Beside each hip of an exoskeleton's wearer, a flat metal upright carries the waist belt. Something soft has to lie between it and him. Heights are measured up from the hip axis.

- Upright: 36 mm wide, from 88 to 296, flat toward the wearer. Two slots, each 5 mm wide, run along it from 195.5 to 286.5.
- Four M5 button heads, 9.5 mm across and 2.75 high, stand on that face at heights 96 and 164, 10 mm either side of the centre line. He must not feel them, and a key must reach them.
- The belt, 70 mm wide, crosses behind the upright, centred at 230, and draws it against him.
- Load: take a quarter of an 80 kg wearer's weight, 200 N, as he leans sideways.
- Worn over clothes for hours, and wiped daily.
- 120 a year.

The pad has to hide metal edges and four screw heads, and spread a sideways lean. Flat foam does this and is glued on. It is laser-cut, so the holes need no punch.

It is 50 mm wide, 7 mm past the upright on each side, so the edges cannot press into the hip. It runs from 84 to 300, 4 mm past the upright at each end, which makes it 216 mm long. The belt pulls the upright against the wearer only up to 265, the belt's top edge, but a pad that ended there would leave the upright's top 31 mm bare, with its metal edge, where he can lean on it. The corners have a radius of 8 mm.

At 8 mm thick, the foam stands 5.25 mm above the screw heads. They lie in 11 mm holes, which also let a key in without lifting the pad. Only the foam with the upright behind it bears the lean: 36 × 208 mm, less the holes and the upright's slots, is about 6200 mm², and 200 N on that is about 32 kPa.

CAD program (build123d, mm):

```python
"""Upright pad. The origin is on the hip axis and X points down, so heights above the axis are negative X."""

from build123d import *

WAIST_H = 130
BLOCK_SCREWS = [(a * 34, b * 10) for a in (-1, 1) for b in (-1, 1)]
UPRIGHT_LOW, UPRIGHT_TOP = 88, 296
UPRIGHT_PAD_W, UPRIGHT_PAD_T = 50, 8
CUT, ADD = Mode.SUBTRACT, Mode.ADD


def shifted(points, x=0, y=0):
    return [(a + x, b + y) for a, b in points]


def pad(sketch, low, top, mode=ADD, on=Plane.XY):
    """A sketch extruded between two heights over a plane."""
    extrude(on.location * Pos(0, 0, low) * sketch, amount=top - low, dir=on.z_dir, mode=mode)


def rectangle(x0, x1, y0, y1, radius=0):
    with BuildSketch() as sketch:
        with Locations(((x0 + x1) / 2, (y0 + y1) / 2)):
            RectangleRounded(abs(x1 - x0), abs(y1 - y0), radius) if radius else Rectangle(abs(x1 - x0), abs(y1 - y0))
    return sketch.sketch


def pierce(d, at):
    with Locations(*at):
        Circle(d / 2, mode=CUT)


def upright_pad_blank():
    """The block screws' heads lie deep in its holes."""
    with BuildSketch() as blank:
        add(rectangle(-UPRIGHT_TOP - 4, 4 - UPRIGHT_LOW, -UPRIGHT_PAD_W / 2, UPRIGHT_PAD_W / 2, 8))
        pierce(11, shifted(BLOCK_SCREWS, -WAIST_H))
    return blank.sketch


blank = upright_pad_blank()
t = UPRIGHT_PAD_T

with BuildPart() as plate:
    pad(blank, 0, t)

result = plate.part
```
